- A toothed track belt passes over the fixed aluminium ring of a gear case. If a stair edge pushes the belt inward, this part must take the rubbing in place of the ring.
- Ring: 106 mm outside diameter, 25 mm wide. It is free over 141° to each side of its outermost point; beyond that it blends into the case.
- Belt: smooth, nylon-faced lane with its inside at 56.4 mm radius. It wraps the ring from 90° on one side of the outermost point to 43° on the other.
- Motion and load: 0.38 m/s, with up to 250 N pressing on the belt.
- Water and grit get in.
- Needed: 20 a year.

There is only 56.4 − 53 = 3.4 mm between ring and belt, and most of it should remain as free space. A thin, hard skin suits that better than a thicker plastic shoe. I use 0.5 mm stainless 304, which leaves 2.9 mm and does not rust where the belt polishes it.

The strip is laser-cut to the ring's full 25 mm width and rolled to 53 mm inside radius, so it can be bonded on without screw heads under the belt.

It covers 130° to each side of the outermost point. Both ends therefore lie well outside the belt's wrap, where a passing belt cannot catch and lift them. They also stop 11° short of the blend into the case, so the strip lies on a true cylinder throughout.

The part in CadQuery (millimetres):

```python
"""Gear case wear strip."""

import cadquery as cq

WEB_OUT = 74
CASE_OUT = 99
CASE_RING_D = 106
WEAR_STRIP_T, WEAR_STRIP_ANGLE = 0.5, 130  # stainless, round the case's ring and 2.9 under the belt; its ends lie beyond the belt's wrap

strip = (
    cq.Workplane("XZ")
    .moveTo(CASE_RING_D / 2, WEB_OUT)
    .rect(WEAR_STRIP_T, CASE_OUT - WEB_OUT, centered=False)
    .revolve(2 * WEAR_STRIP_ANGLE, (0, 0, 0), (0, 1, 0))
    .rotate((0, 0, 0), (0, 0, 1), -WEAR_STRIP_ANGLE)
)

result = strip
```
